- Connects one supply lead of a hand-blender motor to its circuit board.
- Mates with a standard push-on receptacle for 2.8 × 0.5 mm tabs (IEC 61210).
- Datum: the board's outer surface, midway between two plated holes.
- Holes: 1.4 mm, 2.8 mm apart, through a 1.6 mm board. Only 0.7 mm is free beyond the board's far side.
- The receptacle is pushed on and pulled off square to the board; the solder must not bear the push.
- Room above the board: 17 mm.
- Current: 0.35 A rms, 1.9 A at a cold start, 230 V.
- Dry, closed housing.
- Yearly quantity: 1,000,000.

The receptacle fixes the blade at 2.8 × 0.5 mm, so the whole terminal is a flat blank of 0.5 mm brass. It needs no bends, and a progressive die cuts it in two steps.

Pushing on a receptacle would drive plain pins through the board. A foot, 4.6 mm wide and 0.6 mm high, spans both holes and rests on the surface, so the board takes the push. Two pins resist twisting better than one. Each is 1 mm wide, 1.1 mm across its corners, and drops into its 1.4 mm hole. At 2.2 mm long, the pins stand 0.6 mm out for the solder, within the 0.7 mm allowed.

The blade is 7.1 mm long with 0.6 mm corners cut off its tip as a lead-in. A 1.2 mm hole gives the receptacle's detent its place.

The model, in CadQuery:

```python
"""Terminal."""

import cadquery as cq

TAB_W, TAB_T, TAB_L, TAB_HOLE, TAB_HOLE_BACK, TAB_TIP = 2.8, 0.5, 7.1, 1.2, 1.7, 0.6  # IEC 61210 tab 2.8 x 0.5
TAB_FOOT_W, TAB_FOOT_H, PIN_W, PIN_L, PIN_PITCH = 4.6, 0.6, 1, 2.2, 2.8


def terminal():
    """The tab points along +y; its foot stands on the board at y = 0."""
    top, foot, tab = TAB_FOOT_H + TAB_L, TAB_FOOT_W / 2, TAB_W / 2
    pin = cq.Workplane("XY").center(PIN_PITCH / 2, -PIN_L / 2).rect(PIN_W, PIN_L).extrude(TAB_T)
    return (
        cq.Workplane("XY")
        .polyline([(0, 0), (foot, 0), (foot, TAB_FOOT_H), (tab, TAB_FOOT_H), (tab, top - TAB_TIP), (tab - TAB_TIP, top), (0, top)])
        .close()
        .extrude(TAB_T)
        .union(pin)
        .mirror("YZ", union=True)
        .edges("|Z and <Y")
        .fillet(PIN_W / 3)
        .faces(">Z")
        .workplane(origin=(0, top - TAB_HOLE_BACK, 0))
        .hole(TAB_HOLE)
    )


result = terminal()
```
